We need the lower half of a vacuum ejector that rides on a robot's moving platform, a 4 mm plate with a 24.2 mm hole. Heights are from the plate's underside. Above, an outlet piece with an M24 × 1.5 thread clamps down on the plate; its 20 mm sealing bore lies 15 to 23 mm up. A nozzle with a 5 mm press shank, 6 mm long, must sit on the axis with its collar 6 mm up. Below, a suction cup screws in by G1/4. At 9 mm below the plate come three lines: 5 bar air by G1/8, opposite it a vacuum switch by M5, and square to both a blow-off tube by M5. The vacuum is about 0.55 bar, the air is dusty, and every gram is swung at 40 m/s². Twenty a year.

Pressure and vacuum have to cross in one small piece, so the layout of the drillings decides the shape. A 5 mm bore on the axis feeds the nozzle and stops 3 mm short of the cup's thread bore. Round it, three 4 mm holes carry the suction from cup to chamber. The fourth quarter stays solid, and the 3 mm air feed comes in there. The switch's 2 mm hole and the 1.5 mm blow-off jet each open into a suction hole.

It is turned from 6061-T6, light enough for the platform, then milled and drilled. The floor of the cup's thread bore must be finished flat with an end mill: the point of an 11.8 mm drill, run to full depth, would reach 3.5 mm further and let the 5 bar air into the suction. The 5 mm bore may keep its drill's point, which leaves 1.5 mm between the two. The body is 40 mm across and ends 28 mm below the plate. Flats on three sides, 18 mm from the axis, give the fittings a square seat.

The M24 spigot passes the plate, so tightening the outlet clamps it. Above the thread, a 19.94 mm pilot carries an O-ring groove. The wall left under that groove is 1.05 mm, enough because the chamber stays well under 1 bar from the air outside, in suction and in blow-off.

The model, in FreeCAD:

```python
"""Ejector body; z = 0 lies 20 mm above the plate's underside."""

import math
import FreeCAD as App
import Part
from FreeCAD import Vector

X, Y, Z = Vector(1, 0, 0), Vector(0, 1, 0), Vector(0, 0, 1)
LEAD_IN = 0.5
PITCH = {3: 0.5, 4: 0.7, 5: 0.8, 6: 1, 8: 1.25, 12: 1.75}
TAP_DRILL = {3: 2.5, 4: 3.3, 5: 4.2, 12: 10.2}
G18 = 9.73
G18_DRILL = 8.8
G14 = 13.16
G14_DRILL = 11.8
WRIST_H = 16
PLATFORM_T = 4
PLATFORM_LOW = -WRIST_H - PLATFORM_T
EJECTOR_D, EJECTOR_FLATS, EJECTOR_LOW, PORT_Z = 40, 36, -48, -29
SPIGOT_D = 24
SPIGOT_RELIEF_D, SPIGOT_RELIEF, SPIGOT_THREAD_END = 21.7, (-17, -14.5), -8
SEAL_BORE, SEAL_PLAY, SEAL_ROOT, SEAL_GROOVE, SPIGOT_TOP = 20, 0.06, 17.6, (-1.5, 0.5), 2.5
CHAMBER_D = 15.5
CHAMBER_FLOOR = -14
PLENUM_D, PLENUM_LOW, FEED_D = 5, -31, 3
SUCTION_D, SUCTION_R, SUCTION_ANGLES = 4, 5.5, (90, 180, 270)
CUP_THREAD, CUP_BORE, PORT_THREAD, PORT_BORE, SENSE_THREAD, SENSE_D = 9, 14, 8, 10, 6, 2
BLOW_D = 1.5
SUCTION_L = CHAMBER_FLOOR - EJECTOR_LOW - CUP_BORE + 3


def polar(radius, angle):
    return radius * math.cos(math.radians(angle)), radius * math.sin(math.radians(angle))


def turned(*points):
    """A turned piece from the radius and height round its half section."""
    corners = [Vector(radius, 0, height) for radius, height in points]
    face = Part.Face(Part.makePolygon(corners + corners[:1]))
    return face.revolve(Vector(0, 0, 0), Z, 360)


def ring(bore, outside, low, high):
    return turned((bore / 2, low), (outside / 2, low), (outside / 2, high), (bore / 2, high))


def bore(diameter, depth, origin, normal):
    """A round cutter that goes down from its place on a face; the normal points out of the face."""
    return Part.makeCylinder(diameter / 2, depth, origin, normal * -1)


def tapped(size, depth, origin, normal):
    """A blind thread, with its core hole three pitches deeper."""
    return [bore(size, depth, origin, normal),
            bore(TAP_DRILL[size], depth + 3 * PITCH[size], origin, normal)]


r, pilot = SPIGOT_D / 2, (SEAL_BORE - SEAL_PLAY) / 2
body = turned((0, EJECTOR_LOW), (EJECTOR_D / 2 - LEAD_IN, EJECTOR_LOW), (EJECTOR_D / 2, EJECTOR_LOW + LEAD_IN),
              (EJECTOR_D / 2, PLATFORM_LOW), (r, PLATFORM_LOW),
              (r, SPIGOT_THREAD_END - 1), (r - 1, SPIGOT_THREAD_END), (pilot, SPIGOT_THREAD_END),
              (pilot, SPIGOT_TOP - LEAD_IN), (pilot - LEAD_IN, SPIGOT_TOP), (0, SPIGOT_TOP))
cutters = [ring(SPIGOT_RELIEF_D, EJECTOR_D + 2, *SPIGOT_RELIEF),
           ring(SEAL_ROOT, EJECTOR_D, *SEAL_GROOVE)]

top = Vector(0, 0, SPIGOT_TOP)
cutters += [bore(CHAMBER_D, SPIGOT_TOP - CHAMBER_FLOOR, top, Z),
            bore(PLENUM_D, SPIGOT_TOP - PLENUM_LOW, top, Z)]

cup = Vector(0, 0, EJECTOR_LOW)  # G1/4 for the cup
cutters += [bore(G14, CUP_THREAD, cup, -Z),
            bore(G14_DRILL, CUP_BORE, cup, -Z)]

cutters += [bore(SUCTION_D, SUCTION_L, Vector(*polar(SUCTION_R, a), CHAMBER_FLOOR), Z) for a in SUCTION_ANGLES]

flats = Part.makeBox(EJECTOR_FLATS, 2 * EJECTOR_D, -4 * EJECTOR_LOW,
                     Vector(-EJECTOR_FLATS / 2, EJECTOR_FLATS / 2 - 2 * EJECTOR_D, 2 * EJECTOR_LOW))

air = Vector(EJECTOR_FLATS / 2, 0, PORT_Z)  # G1/8 for the air
cutters += [bore(G18, PORT_THREAD, air, X),
            bore(G18_DRILL, PORT_BORE, air, X),
            bore(FEED_D, EJECTOR_FLATS / 2, air, X)]

switch = Vector(-EJECTOR_FLATS / 2, 0, PORT_Z)  # M5 for the vacuum switch
cutters += tapped(5, SENSE_THREAD, switch, -X)
cutters.append(bore(SENSE_D, EJECTOR_FLATS / 2 - SUCTION_R, switch, -X))

blow_off = Vector(0, EJECTOR_FLATS / 2, PORT_Z)  # M5 for the blow-off
cutters += tapped(5, SENSE_THREAD, blow_off, Y)
cutters.append(bore(BLOW_D, EJECTOR_FLATS / 2 - SUCTION_R, blow_off, Y))

body = body.common(flats)
for cutter in cutters:
    body = body.cut(cutter)

result = body.removeSplitter()
Part.show(result)
```
